We need the end contact for a toy's battery bay. The same part serves the plus and the minus end: two a toy, 100,000 a year.

Datum is the AA cell's end face on its axis; x points away from the cell, z up. AA cells are 49.5 to 50.5 mm long; the datum is that of a centred cell of 50.3 mm. The contact is fixed on a plastic post whose top is at z 15, with a 2.6 mm screw at x −5.15. It must reach down through a slot 6.6 mm wide, open from x 0 to x 3.35 at z 7 to 9. Below the slot there is room to x 4.7. At the plus end only the cell's pip, 5.1 mm wide, comes through between plastic cheeks 6.6 mm apart. The cheeks start at x −1.05, where they stop the flat end of a reversed cell, and reach down to z −6, with a sloped lower edge. A bridge joins them from x −1.05 to x 0, above z 3.2.

A lead is soldered on at the top, clear of the cell. Current is up to 2 A. Cells are pushed in from below by children's hands, so nothing may catch.

The contact is spring, conductor and solder tag in one, which suits phosphor bronze strip of 0.3 mm, stamped, bent and nickel plated.

A flat foot lies on the post with a 2.9 mm hole for the screw. Its tail runs back, away from the slot, to a 1.4 mm eye for the lead.

In front the strip bends down by 102° and passes through the slot as a leaf 6 mm wide, with 0.3 mm to spare on each side. It leans toward the cell, so its free knee stands 1.1 mm inside the end face, right at the axis, and touches pip and flat end alike. Below the knee a lip turns away by 50°, so that a cell coming from below slides past. At the minus end the lip alone fails if the cell comes up more than 1.6 mm too far out: it ends about 2.9 mm short of the bay's wall, and the cell catches its tip and bends the leaf. So the tub's designer is asked for two ribs beside the leaf there, 6.6 mm apart, from the wall to x 0.7. Their lower edge must slope all the way, from z −8 at the wall to z −4 at x 0.7, or a cell far out lands on a flat. The same is asked for the plus end's cheeks, from z −8 at the wall to z −4 at x −1.05: their slope ends at x 0.95, and the rest is flat. The lip's tip stands at x 1.6 or further out, so a cell that ribs or cheeks guide passes it.

The leaf is 15 mm long and soft. With the foot's flex it gives way by 1 mm at about 0.7 N, so it presses with about 0.8 N. A cell of 49.5 mm is 0.8 mm shorter, which takes 0.4 mm from each end and leaves 0.5 N. That is light for 2 A, so contact resistance is to be tested. A bend of 99° would put the knee only 0.4 mm inside, and with such a contact at both ends the short cell would hardly touch. The contact at the cell's other end, which joins it to the next cell, needs the 102° too, and its designer is asked for it. At the plus end the bridge holds the empty leaf back, with its knee 0.5 mm inside, out of a reversed cell's reach.

The part in FreeCAD (millimetres), with its leaf drawn free; this model lacks the tub with its ribs and cheeks:

```python
"""Terminal contact. The origin is the screw hole's centre on the foot's underside, at x −5.15, z 15 from the cell's datum; X points away from the cell, Z up."""

import math
import FreeCAD as App
import Part
from FreeCAD import Vector

CLEAR = 2.9
STRIP = 0.3
LEAF = 6


def polar(radius, degrees, about):
    return about + Vector(radius * math.cos(math.radians(degrees)), 0, radius * math.sin(math.radians(degrees)))


def route(corners):
    """Lines and arcs through (point, radius) pairs."""
    count, turns, edges = len(corners), [], []
    for k, (p, radius) in enumerate(corners):
        if not radius:
            turns.append((p, None, p))
            continue
        a = (corners[k - 1][0] - p).normalize()
        b = (corners[(k + 1) % count][0] - p).normalize()
        half = a.getAngle(b) / 2
        middle = p + (a + b).normalize() * (radius * (1 / math.sin(half) - 1))
        turns.append((p + a * (radius / math.tan(half)), middle, p + b * (radius / math.tan(half))))
    for k, (start, middle, end) in enumerate(turns):
        if middle is not None:
            edges.append(Part.Arc(start, middle, end).toShape())
        edges.append(Part.LineSegment(end, turns[(k + 1) % count][0]).toShape())
    return Part.Wire(edges)


def post(at, start, end, d):
    """A round post or bore."""
    return Part.makeCylinder(d / 2, end - start, Vector(*at, start))


# The underside runs along the foot, down the leaf and out along the lip: (length, turn at its end).
# The first bend puts the free knee 1.1 mm inside the cell's end face, so that short cells touch too.
CONTACT_RUN, CONTACT_BEND = [(7.1, -102), (15.2, 50), (4.5, 0)], 0.6
SOLDER_EYE, SOLDER_HOLE, TERMINAL_TAIL = (-5.5, 0), 1.4, -7.5


def contact_strip():
    """The foot, leaf and lip as one bent strip."""
    corners, headings = [Vector(0, -LEAF / 2, 0)], [0]
    for length, turn in CONTACT_RUN:
        corners.append(polar(length, headings[-1], corners[-1]))
        headings.append(headings[-1] + turn)
    corners[0] = Vector(TERMINAL_TAIL, -LEAF / 2, 0)
    backs = [polar(STRIP / math.cos(math.radians(b - a) / 2), (a + b) / 2 + 90, at)
             for a, b, at in zip(headings, headings[1:], corners[1:])]
    face = [(corners[0], 0), (corners[1], CONTACT_BEND), (corners[2], CONTACT_BEND + STRIP), (corners[3], 0)]
    back = [(backs[2], 0), (backs[1], CONTACT_BEND), (backs[0], CONTACT_BEND + STRIP), (corners[0] + Vector(0, 0, STRIP), 0)]
    return Part.Face(route(face + back)).extrude(Vector(0, LEAF, 0))


contact = contact_strip()
contact = contact.cut([post((0, 0), -1, 1, CLEAR), post(SOLDER_EYE, -1, 1, SOLDER_HOLE)])

result = contact
Part.show(result)
```
